This part is the front end of a 750 W servo motor. It bolts to the machine and holds the bearing that fixes the shaft endways. Distances run back from the mounting face; angles run anticlockwise from horizontal, seen from the shaft end.

Machine: 70 h7 pilot, 3 mm high; four M6 cap screws on a 90 circle at 45°; 80 mm square at most.
Bearing: 20 x 47 x 14, from 4 to 18, clamped from behind by a ring, 64 across, with three M3 screws on a 54.4 circle from 75°. Ahead of it the shaft is 20 across, and a circlip sweeps 28.
Stator tube: butts at 15.5, bore 73 and free to 20.5, 80 square with corners cut to 25.5 from the centre planes. On an 82 circle it has four M4 screws from 60° and a 4 mm dowel at 300°.

Loads: 640 N radial and 250 N endways at the bearing, 7.16 N m. The tube joint must resist water jets, with a 70 x 1.5 O-ring. 30,000 a year.

Pilot, bearing seat and tube spigot must share one axis, and the volume pays for a die. So it is cast in A380, then turned, drilled, tapped and painted, with the fits, joint faces and threads masked.

The flange is 8 mm thick. Behind it the body follows the tube's cut corners, which leaves about 1 mm round a 10 mm M6 screw head.

The bearing seat is 13.8 deep for a 14 mm ring, so the clamp ring always touches the bearing first. At 640 N the seat sees 640 / (47 x 14) = 1 MPa, which bare aluminium bears. A 41 mm recess ahead of it clears the circlip and leaves a shoulder for the outer ring.

Round the seat a pocket with six 2.5 mm ribs leaves a 3 mm floor, and cored holes thin the heavy lobes. The 73 mm spigot carries an O-ring groove 1.2 deep. The M4 threads are 10 deep and blind.

CAD program (build123d, mm):

```python
"""Front bracket."""

from functools import cache
from math import cos, radians, sin, tan
from build123d import *

SIDE = 80
RELIEF, RELIEF_R, EDGE_R = 25.5, 7, 1
FLANGE_BACK = -8
FRAME_FRONT = -15.5
SEAM_R = 0.8
ROOT_R = 0.8
BREAK = 0.5
FLANGE_BREAK = 0.3
DRAFT = 1.25
CORE_DRAFT = 2.5
LOBE_CIRCLE = 41
BODY_SCREW_ANGLE = 60
REAM_STOCK = 0.2
DRILL_POINT = tan(radians(20))
CORNER_CIRCLE, FLANGE_R, MOUNT_CIRCLE, MOUNT_HOLE = 105, 4, 90, 7
PILOT_D, PILOT_BORE, PILOT_H = 70, 66, 3
RECESS_FLOOR, NOSE_D, SHAFT_GAP_D = -1.5, 51, 21
FRONT_BEARING = (20, 47, 14, 28.6)
FRONT_SEAT = -4
SEAT_PLAY = 0.01
FRONT_BEARING_BACK = FRONT_SEAT - FRONT_BEARING[2]
KEEPER_NIP = 0.2  # the front ring, 14 +0/-0.12 wide, stands 0.08 to 0.2 out of its seat, so the keeper always clamps it
KEEPER_FACE = FRONT_BEARING_BACK + KEEPER_NIP
LIP_BACK, CLIP_ROOM_D = -2.3, 41
FRONT_SPIGOT_D, FRONT_SPIGOT_BORE, FRONT_SPIGOT_END = 73, 67, -20
FRONT_BOSS_D = 53
FRONT_POCKET_FLOOR = -4.5
RIB_W = 2.5
KEEPER_BOSS_D = 6
KEEPER_CIRCLE = 27.2
KEEPER_ANGLE = 75
BODY_TAP_DEPTH, KEEPER_TAP_DEPTH, FRONT_DOWEL_BEYOND = 10, 7.5, 5
SPIGOT_PLAY = 0.04
LOBE_CORE_AT, LOBE_CORE_D, LOBE_CORE_DEPTH = (15, 36.3), 3.3, 10
GROOVE_W, GROOVE_DEPTH, FRONT_GROOVE = 2.1, 1.2, -17.6
DOWEL, LOBE_HOLE, DOWEL_ANGLE = (4, 10), 4.3, 300
DOWEL_SUNK = 0.6  # the share of a dowel's length, with its grooved half, that is driven into its reamed hole


def polar(r, angle):
    return r * cos(radians(angle)), r * sin(radians(angle))


def around(r, count, start):
    return [polar(r, start + k * 360 / count) for k in range(count)]


def level(z):
    return Plane.XY.offset(z)


BODY_SCREWS = around(LOBE_CIRCLE, 4, BODY_SCREW_ANGLE)
MOUNT_HOLES = around(MOUNT_CIRCLE / 2, 4, 45)
KEEPER_SCREWS = around(KEEPER_CIRCLE, 3, KEEPER_ANGLE)
DOWEL_AT, *SPARE_LOBES = around(LOBE_CIRCLE, 4, DOWEL_ANGLE)


def body_outline(edge_r=EDGE_R):
    """The square section with its four corner reliefs, which leave room for the mounting screws' key."""
    with BuildSketch() as sketch:
        Rectangle(SIDE, 2 * RELIEF)
        Rectangle(2 * RELIEF, SIDE)
        fillet(sketch.vertices().filter_by(lambda v: max(abs(v.X), abs(v.Y)) < RELIEF + 1), RELIEF_R)
        fillet(sketch.vertices().filter_by(lambda v: max(abs(v.X), abs(v.Y)) > SIDE / 2 - 0.1), edge_r)
    return sketch.sketch


def ribbed_pocket(inner_d, outer_d, ribs, width):
    """A ring-shaped pocket between a bearing boss and a spigot, crossed by evenly spaced ribs, the first along x."""
    with BuildSketch() as sketch:
        Circle(outer_d / 2)
        Circle(inner_d / 2, mode=Mode.SUBTRACT)
        with PolarLocations(0, ribs):
            Rectangle(outer_d, width, align=(Align.MIN, Align.CENTER), mode=Mode.SUBTRACT)
        fillet(sketch.vertices(), 2)
    return sketch.sketch


def turned(*corners):
    """A half section of (r, z) corners, to be revolved about z."""
    with BuildSketch(Plane.XZ) as sketch:
        Polygon(*corners, align=None)
    return sketch.sketch


def ring(inner_d, outer_d, z0, z1):
    return turned((inner_d / 2, z0), (outer_d / 2, z0), (outer_d / 2, z1), (inner_d / 2, z1))


def tap_drill_depth(pitch, depth):
    return depth + 1.5 * pitch + 0.1


def tapped(d, pitch, depth):
    """A blind thread down from z = 0, with 1.5 pitches of tap drill and its point beyond."""
    r, end = (d - pitch) / 2, tap_drill_depth(pitch, depth)
    with BuildPart(mode=Mode.PRIVATE) as hole:
        revolve(turned((0, 0), (d / 2, 0), (d / 2, -depth), (r, -depth), (r, -end), (0, -end - r * DRILL_POINT)), Axis.Z)
    return hole.part


def dowel_seat(dowel, beyond):
    """A reamed hole down from z = 0, with the drilled hole and its point beyond."""
    r, drilled_r, depth = dowel[0] / 2, (dowel[0] - REAM_STOCK) / 2, dowel[1] * DOWEL_SUNK
    with BuildPart(mode=Mode.PRIVATE) as hole:
        revolve(turned((0, 0), (r, 0), (r, -depth), (drilled_r, -depth), (drilled_r, -depth - beyond), (0, -depth - beyond - drilled_r * DRILL_POINT)), Axis.Z)
    return hole.part


def facing_back(spots, z):
    """Places on a face that looks back, toward the stator tube."""
    return [Location((x, y, z), (180, 0, 0)) for x, y in spots]


def edges_at(part, z):
    return part.edges().filter_by(lambda e: abs((e @ 0).Z - z) + abs((e @ 0.5).Z - z) < 1e-3)


def outer_edges(part, z):
    return part.faces().filter_by(Plane.XY).filter_by(lambda f: abs(f.center().Z - z) < 1e-3).sort_by(SortBy.AREA)[-1].outer_wire().edges()


@cache
def make_front_bracket():
    """Die-cast flange with the pilot, the seat of the locating bearing and a spigot into the stator tube, here called the frame.

    z = 0 is the mounting face and z runs toward the shaft end, so distances back from the face are negative.
    """
    spigot_r, seat_r, groove_r = (FRONT_SPIGOT_D - SPIGOT_PLAY) / 2, (FRONT_BEARING[1] + SEAT_PLAY) / 2, FRONT_SPIGOT_D / 2 - GROOVE_DEPTH
    lean = tan(radians(CORE_DRAFT))
    with BuildPart() as part:
        with BuildSketch() as flange:
            Rectangle(SIDE, SIDE)
            Circle(CORNER_CIRCLE / 2, mode=Mode.INTERSECT)
            fillet(flange.vertices(), FLANGE_R)
        extrude(amount=FLANGE_BACK, taper=DRAFT)
        extrude(body_outline(), amount=FRAME_FRONT, taper=DRAFT)
        chamfer(outer_edges(part, 0), FLANGE_BREAK)
        revolve(turned((0, 0), (PILOT_D / 2, 0), (PILOT_D / 2, PILOT_H - BREAK), (PILOT_D / 2 - BREAK, PILOT_H), (0, PILOT_H)), Axis.Z)
        with BuildSketch(Plane.XZ) as recess:
            Polygon((0, 0), (NOSE_D / 2, 0), (NOSE_D / 2 + 1, RECESS_FLOOR), (PILOT_BORE / 2 - (PILOT_H - RECESS_FLOOR) * lean, RECESS_FLOOR),
                    (PILOT_BORE / 2 - FLANGE_BREAK * lean, PILOT_H - FLANGE_BREAK), (PILOT_BORE / 2 + FLANGE_BREAK, PILOT_H), (0, PILOT_H), align=None)
            fillet(recess.vertices().filter_by(lambda v: v.X > 1 and v.Y < 1), SEAM_R)
        revolve(axis=Axis.Z, mode=Mode.SUBTRACT)
        # spigot, bearing seat, ribbed pocket and cored lobes
        revolve(turned((0, FRAME_FRONT), (spigot_r, FRAME_FRONT), (spigot_r, FRONT_SPIGOT_END + 1), (spigot_r - BREAK, FRONT_SPIGOT_END),
                       (FRONT_SPIGOT_BORE / 2, FRONT_SPIGOT_END), (FRONT_SPIGOT_BORE / 2, KEEPER_FACE), (0, KEEPER_FACE)), Axis.Z)
        revolve(ring(2 * groove_r, FRONT_SPIGOT_D, FRONT_GROOVE + GROOVE_W / 2, FRONT_GROOVE - GROOVE_W / 2), Axis.Z, mode=Mode.SUBTRACT)
        pocket = Location((0, 0, KEEPER_FACE), KEEPER_ANGLE + 30) * ribbed_pocket(FRONT_BOSS_D, FRONT_SPIGOT_BORE - 1, 6, RIB_W)
        extrude(pocket, amount=FRONT_POCKET_FLOOR - KEEPER_FACE, taper=CORE_DRAFT, mode=Mode.SUBTRACT)
        fillet(edges_at(part, FRONT_POCKET_FLOOR), ROOT_R)
        with BuildSketch(level(KEEPER_FACE)), Locations(*KEEPER_SCREWS):
            Circle(KEEPER_BOSS_D / 2)
        extrude(amount=FRONT_SEAT - KEEPER_FACE, taper=-DRAFT)
        revolve(turned((0, 1), (SHAFT_GAP_D / 2, 1), (SHAFT_GAP_D / 2, LIP_BACK), (CLIP_ROOM_D / 2, LIP_BACK), (CLIP_ROOM_D / 2, FRONT_SEAT), (seat_r, FRONT_SEAT),
                       (seat_r, KEEPER_FACE + BREAK), (seat_r + BREAK, KEEPER_FACE), (0, KEEPER_FACE)), Axis.Z, mode=Mode.SUBTRACT)
        with Locations(*MOUNT_HOLES):
            Hole(MOUNT_HOLE / 2, -FLANGE_BACK)
        # both mouths of each mounting hole are broken, like the pilot's inner edge
        chamfer(part.edges(Select.LAST).filter_by(GeomType.CIRCLE).filter_by(lambda e: abs(e.radius - MOUNT_HOLE / 2) < 1e-3), FLANGE_BREAK)
        with Locations(*facing_back(BODY_SCREWS, FRAME_FRONT)):
            add(tapped(4, 0.7, BODY_TAP_DEPTH), mode=Mode.SUBTRACT)
        with Locations(*facing_back(KEEPER_SCREWS, KEEPER_FACE)):
            add(tapped(3, 0.5, KEEPER_TAP_DEPTH), mode=Mode.SUBTRACT)
        with Locations(*facing_back([DOWEL_AT], FRAME_FRONT)):
            add(dowel_seat(DOWEL, FRONT_DOWEL_BEYOND), mode=Mode.SUBTRACT)
        with BuildSketch(level(FRAME_FRONT)), Locations(*SPARE_LOBES):
            Circle(LOBE_HOLE / 2)
        extrude(amount=FRONT_POCKET_FLOOR - FRAME_FRONT, taper=CORE_DRAFT, mode=Mode.SUBTRACT)
        with BuildSketch(level(FRAME_FRONT)), PolarLocations(0, 4), Locations(LOBE_CORE_AT, LOBE_CORE_AT[::-1]):
            Circle(LOBE_CORE_D / 2)
        extrude(amount=LOBE_CORE_DEPTH, taper=2, mode=Mode.SUBTRACT)
    return part.part


result = make_front_bracket()
```
